We need the lower half of the housing for a small USB charging lead. Datum: housing centre on the seam, x toward the plug, z up.

The circuit board is 0.8 mm thick, runs from x -12.7 to 13.3 and y -7 to 7 with 0.8 mm corner radii, and has its underside at z -0.9. The plug's shell, 12x4.5 mm, is soldered to it, centred on the seam, and leaves through the front face at x 17.5. It reaches back to x 10.5, but behind x 13.4 only its part above the board remains. Its two solder lugs pass through the board at (11.5, ±5.7) and end at z -1.9. The cable's strain relief has a 4 mm neck on the axis and two flanges 1.65 mm apart that hold the rear wall at x -17.5. The upper half has two holes, 1.5 mm across and 2 mm deep, at (-14.7, ±5.9).

Plugging in pushes with up to 35 N. Stay within 20 mm of width and 5 mm below the seam, to clear neighbouring ports. The housing is never opened again. 60,000 a year.

The plug's push must reach the housing and not end in the solder. Two bosses behind the board's rear edge, 0.2 mm away, take it. On pulling out, only the board's rounded front corners catch a rib across the housing, a weaker hold. The same rib is cut out to 2.3 mm below the seam, so it cradles the plug's shell with 0.05 mm of play. Side ribs and a short cross rib carry the board from below.

The bosses double as locators: their pins, 1.3 mm at the tip and 1.6 mm high, enter the upper half's holes.

The housing stays shut for good, so it is welded by ultrasound. Along each side wall runs a ridge, 0.5 mm wide and 0.3 mm high, that melts first. ABS welds and moulds well. Walls are 1.4 mm, thin enough for the relief's flanges.

The half is 17.4 mm wide and 4.2 mm deep, with a shallow dish for the thumb.

The part in build123d (millimetres):

```python
"""Charger bottom. Drawn upside down, its depth along +z and its floor as the ceiling; the last step mirrors it to below the seam."""

import math
from build123d import *

DRAFT = 3  # outer walls, and wherever steel shuts on steel
RIB_DRAFT = 0.75  # ribs, bosses and bores
BEYOND = 30  # past the highest face of any half
FLIGHT_BOARD_THICK = 0.8
CHARGER, CHARGER_HALF, CHARGER_WALL = (35, 17.4), 4.2, 1.4  # its thickness
USB = (12, 4.5)
USB_IN = 7
CHARGER_BOARD, CHARGER_BOARD_Z = (-12.7, 13.3, 7), -0.9
CHARGER_PINS = ((-14.7, 5.9), (-14.7, -5.9))
WELD_RIDGE = (0.5, 0.3)  # width and height of the ridge that melts in the ultrasonic weld, drawn as moulded
THUMB_AT, THUMB = -1, (22, 13)
RELIEF_NECK_D = 4


def lean(height, angle=DRAFT):
    return height * math.tan(math.radians(angle))


def frame(x0, y0, x1, y1, radius=0):
    return (x0, y0, radius), (x1, y0, radius), (x1, y1, radius), (x0, y1, radius)


def contour(corners, inset=0.0, z=0.0, full=False):
    """A face through corners (x, y, radius), each edge moved in by its inset. With full, outside corners stay round however far in."""
    insets = inset if isinstance(inset, list) else [inset] * len(corners)
    sides = []
    for a, b, moved in zip(corners, (*corners[1:], corners[0]), insets):
        way = Vector(b[0] - a[0], b[1] - a[1]).normalized()
        sides.append((Vector(a[0], a[1], z) + Vector(-way.Y, way.X) * moved, way))
    bends = []
    for k, corner in enumerate(corners):
        (p, u), (q, v) = sides[k - 1], sides[k]
        tip = p + u * ((q - p).cross(v).Z / u.cross(v).Z)
        turn = math.atan2(u.cross(v).Z, u.dot(v))
        radius, loss = corner[2], math.copysign(1, turn) * (insets[k - 1] + insets[k]) / 2
        if not radius:
            bends.append((tip,))
            continue
        radius = radius**2 / (radius + loss) if full and loss > 0 else max(radius - loss, 0.3)
        reach = radius * math.tan(abs(turn) / 2)
        bends.append((tip - u * reach, tip + (v - u).normalized() * (radius / math.cos(turn / 2) - radius), tip + v * reach))
    edges = []
    for here, after in zip(bends, bends[1:] + bends[:1]):
        edges += [Edge.make_three_point_arc(*here)] if len(here) == 3 else []
        edges.append(Edge.make_line(here[-1], after[0]))
    return Face(Wire(edges))


def prism(corners, z0, z1, draft=DRAFT, inset=0.0):
    """An outline drawn up from z0 to z1. It narrows by the draft; a negative draft widens it."""
    with BuildPart() as form:
        if draft:
            loft([contour(corners, inset, z0), contour(corners, inset + lean(z1 - z0, draft), z1)], ruled=True)
        else:
            extrude(contour(corners, inset, z0), amount=z1 - z0, dir=(0, 0, 1))
    return form.part


def bevelled(corners, height, bevel, inset=0.0):
    """A drafted form on the seam whose top edges are bevelled, each by its own width."""
    top = height - inset
    knee = top - bevel
    with BuildPart() as form:
        loft([contour(corners, inset), contour(corners, inset + lean(knee), knee),
              contour(corners, [inset + lean(top) + corner[3] for corner in corners], top)], ruled=True)
    return form.part


def peg(at, diameter, z0, z1, draft=0.0):
    """A round along z with this diameter at z0. It narrows by the draft; a negative draft widens it."""
    with BuildPart() as form:
        with Locations((*at, z0)):
            if draft:
                Cone(diameter / 2, diameter / 2 - lean(z1 - z0, draft), z1 - z0, align=(Align.CENTER, Align.CENTER, Align.MIN))
            else:
                Cylinder(diameter / 2, z1 - z0, align=(Align.CENTER, Align.CENTER, Align.MIN))
    return form.part


def roller(y, radius, x0, x1, z=0.0):
    """A round along x."""
    with BuildPart() as form:
        with BuildSketch(Plane.YZ.offset(x0)):
            with Locations((y, z)):
                Circle(radius)
        extrude(amount=x1 - x0)
    return form.part


def rib(x0, y0, x1, y1, z0, z1=BEYOND):
    """A rib that hangs from the ceiling down to z0."""
    return prism(frame(x0, y0, x1, y1), z0, z1, -RIB_DRAFT)


def charger_form(inset=0.0):
    long, wide = (size / 2 for size in CHARGER)
    return bevelled([(*c, 0.7) for c in frame(-long, -wide, long, wide, 1.4)], CHARGER_HALF, 0.7, inset)


def charger_notches():
    long = CHARGER[0] / 2
    return [prism(frame(CHARGER_BOARD[1] - 0.5, -USB[0] / 2 - 0.2, long + 2, USB[0] / 2 + 0.2), 0, USB[1] / 2 + 0.05),
            roller(0, RELIEF_NECK_D / 2 + 0.05, -long - 2, 2 - long)]


side = -1

face = CHARGER_BOARD_Z + FLIGHT_BOARD_THICK if side > 0 else -CHARGER_BOARD_Z
with BuildPart() as half:
    add(charger_form())
    add(charger_form(CHARGER_WALL), mode=Mode.SUBTRACT)
    ceiling = CHARGER_HALF - CHARGER_WALL / 2
    stop, wall, heel = CHARGER_BOARD[1] + 0.2, (CHARGER[1] - CHARGER_WALL) / 2 - 0.2, CHARGER[0] / 2 - USB_IN + 0.3
    ribs = [rib(x, CHARGER_BOARD[2] - 0.8, x + 1, wall, face + 0.05, ceiling) for x in (-8, 7)]
    add(ribs + [mirror(one, about=Plane.XZ, mode=Mode.PRIVATE) for one in ribs])
    add([rib(stop, -wall, stop + 1.2, wall, 0, ceiling), rib(heel, -4, heel + 1.2, 4, (USB[1] / 2 if side > 0 else face) + 0.05, ceiling)])
    add([peg(at, 3.6, 0, ceiling, -RIB_DRAFT) for at in CHARGER_PINS])
    if side > 0:
        add([peg(at, 1.5, 0, 2) for at in CHARGER_PINS], mode=Mode.SUBTRACT)
    else:
        add([peg(at, 1.3, -1.6, 0, -2) for at in CHARGER_PINS])
        with BuildSketch(Plane.YZ):
            with GridLocations(CHARGER[1] - CHARGER_WALL, 0, 2, 1):
                Polygon((-WELD_RIDGE[0] / 2, 0), (0, -WELD_RIDGE[1]), (WELD_RIDGE[0] / 2, 0), align=None)
        extrude(amount=CHARGER[0] / 2 - CHARGER_WALL, both=True)
    with BuildPart(mode=Mode.PRIVATE) as dish:
        with BuildSketch(Plane.XY.offset(CHARGER_HALF - 0.3)):
            with Locations((THUMB_AT, 0)):
                SlotOverall(THUMB[0] - 2, THUMB[1] - 2)
        extrude(amount=0.4, taper=-72)
    add([dish.part, *charger_notches()], mode=Mode.SUBTRACT)
    if side < 0:
        mirror(about=Plane.XY, mode=Mode.REPLACE)

result = half.part
```
